A catering tray rests on pads above a flat carrier on a serving robot. It has to stay in place when the robot brakes or somebody shoves it, yet lift straight off for washing. One of these parts stands at the front and one at the rear, 240 a year. Measure from the tray's middle and from the carrier's top. The carrier is a 5 mm aluminium arm, 24 mm wide, that ends at 116 mm and has M3 threads at 84 and 104 mm. The tray's rim is 156 mm out and 44 mm up. Its wall leans outward at 27° and is 139 mm out at 28 mm up. The pads weigh the dishes, so the part must carry none of the tray's weight. Allow a 50 N shove. It gets wet, and guests see it.

The part passes under the arm and comes up beyond its end, outside the tray's rim. The upright stands 1 mm off the rim, from 157 to 166 mm out, so it carries nothing until the tray slides. Nothing reaches over the rim, so the tray rises free. The top ends at 46 mm, 2 mm above the rim, and is only 16 mm wide, so fingers find the rim on either side of it.

The foot is 12 mm thick and 16 mm wide, with two 3.4 mm holes for M3 screws, 16 mm long, from below, where spills don't collect in their heads. The upright is 9 mm thick. A 50 N shove comes level through the rim's upright edge, about 42 mm up. That is 53 mm above the foot's middle, so it bends the foot with about 2.7 N m. That makes 9 MPa at the outer screw hole and hardly more at the upright's root, a fifth of the 48 MPa that PA12 bears.

A lower stop that leans a nose against the sloping wall wouldn't hold an empty tray against that shove. Even with a friction of 0.2 the slope would lift the tray with 14 N, and it weighs only 0.95 kg, or 9 N, so it would climb over the nose. At the rim's upright edge nothing lifts. The foot's thickness is there for stiffness. At 6 mm it would bear the 2.5 N m, but PA12 has a stiffness of only about 1700 MPa: the 14 mm of thin foot beyond the outer screw hole would bend by 2500 × 14 / (1700 × 288) = 0.07 rad. With the bending further out, the upright would sink by about 4 mm, and the rim would slip over its rounded top. At 12 mm the upright sinks by less than 1 mm.

At 240 a year a mould isn't worth its price. Sintered nylon takes the hooked shape directly, with the corners of its profile rounded to 1.5 mm. The edges along the two flat sides are drawn square; they are sanded round to about 0.5 mm before the part is painted.

The part in CadQuery (millimetres):

```python
"""Tray hook. Keeps the tray in place fore and aft without taking its weight; the tray lifts off for washing.

Heights are measured from the floor: the carrier's top is at z = 843.
"""

import cadquery as cq

TRAY_L = 312
TRAY_Z = 852
CLEAR = {2.9: 3.2, 3: 3.4, 3.5: 3.9, 4: 4.5, 5: 5.5, 6: 6.6, 8: 8.5, 10: 11}
TRAY_PAD_T = 5
CELL = (38, 76, 4)
CRADLE_T = 5
CRADLE_ARM = 24
CRADLE_TOP = TRAY_Z - TRAY_PAD_T - CELL[2]
CRADLE_Z = CRADLE_TOP - CRADLE_T
HOOK_W, HOOK_LOW, HOOK_TOP, HOOK_OUT, HOOK_SCREW_YS = 16, 826, 889, 166, (84, 104)
TRAY_PLAY = 1

root, lap, high = HOOK_SCREW_YS[0] - 10, HOOK_SCREW_YS[1] + CRADLE_ARM / 2 + 2, CRADLE_TOP + 1
inner = TRAY_L / 2 + TRAY_PLAY  # it meets the rim's upright edge; on the sloping wall an empty tray would climb
hook = (
    cq.Workplane("YZ")
    .polyline([(root, HOOK_LOW), (HOOK_OUT, HOOK_LOW), (HOOK_OUT, HOOK_TOP), (inner, HOOK_TOP),
               (inner, high), (lap, high), (lap, CRADLE_Z), (root, CRADLE_Z)])
    .close()
    .extrude(HOOK_W / 2, both=True)
    .edges("|X")
    .fillet(1.5)
    .copyWorkplane(cq.Workplane("XY", origin=(0, 0, CRADLE_Z)))
    .pushPoints([(0, y) for y in HOOK_SCREW_YS])
    .hole(CLEAR[3])
)

result = hook
```
